A grapple jaw turns on short 20 mm pivot pins, each held at its outer end by a thin cheek. Something on the jaw's 40 mm head tube must hold the inner end, and also the outer end of a 16 mm link pin. With the pivot at (0, 0) mm, the link pin is at (22, -22) and the tube's axis at (29, 38). In a jam the link pin brings 10.1 kN and the pivot pin up to 4.9 kN. Measured outward from the jaw's middle, the link's bush ends at 58 mm and the body's fixed pivot boss begins at 72 mm. 300 a year.

Both pins need a second support in the 14 mm between the link and the boss. An 8 mm S355 plate placed from 59 to 67 mm leaves 1 mm to the link's bush and 5 mm to the boss. It is laser-cut and slid onto the tube through a 40.2 mm hole, then welded.

The link pin decides the thickness: 10.1 kN / (16 × 8) = 79 MPa of bearing pressure. The pivot pin adds only 31 MPa in its own hole.

The outline wraps a 26 mm radius at the tube and 19 mm at each pin. That leaves 9 mm of steel round the pivot hole and 11 mm round the link hole, with a straight-sided web between them and the tube. Both holes are reamed after welding, in line with the other plates on the jaw, or the pins would bind. The model shows them finished, so the laser must cut them 1 mm smaller, at 19 and 15 mm, to leave the reamer some steel.

The model, in FreeCAD:

```python
"""Narrow lug. The pivot is at x = y = 0, and z = 0 is the face toward the link, 59 mm out from the jaw's middle."""

import FreeCAD as App
import Part
from FreeCAD import Vector
from math import acos, atan2, cos, dist, sin

HEAVY_PLATE = 8
WELD_PLAY = 0.2  # tube in its cut hole
PIN_D = 20
LINK_PIN_D = 16
TUBE_AT = (29, 38)
TUBE_D = 40
LOW_LINK_AT = (22, -22)
RING_R = 26
LUG_R = 19


def belt(circles):
    """The outline that a belt takes counter-clockwise round circles (x, y, radius); radius 0 is a corner."""
    runs = []
    for (x0, y0, r0), (x1, y1, r1) in zip(circles, circles[1:] + circles[:1]):
        out = atan2(y1 - y0, x1 - x0) - acos((r0 - r1) / dist((x0, y0), (x1, y1)))
        start = Vector(x0 + r0 * cos(out), y0 + r0 * sin(out), 0)
        end = Vector(x1 + r1 * cos(out), y1 + r1 * sin(out), 0)
        runs.append((start, end, out, Vector(x1, y1, 0), r1))
    edges = []
    for (start, end, out, center, radius), (_, _, onward, _, _) in zip(runs, runs[1:] + runs[:1]):
        edges.append(Part.LineSegment(start, end).toShape())
        if radius:
            circle = Part.Circle(center, Vector(0, 0, 1), radius)
            edges.append(Part.ArcOfCircle(circle, out, onward).toShape())
    return Part.Face(Part.Wire(edges))


def lug(link_at, *reliefs):
    """It is slid onto a jaw's tube, outside the link, and carries the outer end of the link pin and the inner end of a pivot pin."""
    lobes = sorted([(0, 0), link_at])
    outline = belt([(*TUBE_AT, RING_R), *[(*lobe, LUG_R) for lobe in lobes]])
    plate = outline.extrude(Vector(0, 0, HEAVY_PLATE))
    for at, d in ((TUBE_AT, TUBE_D + WELD_PLAY), ((0, 0), PIN_D), (link_at, LINK_PIN_D), *reliefs):
        plate = plate.cut(Part.makeCylinder(d / 2, HEAVY_PLATE + 2, Vector(*at, -1)))
    return plate


result = lug(LOW_LINK_AT)
Part.show(result)
```
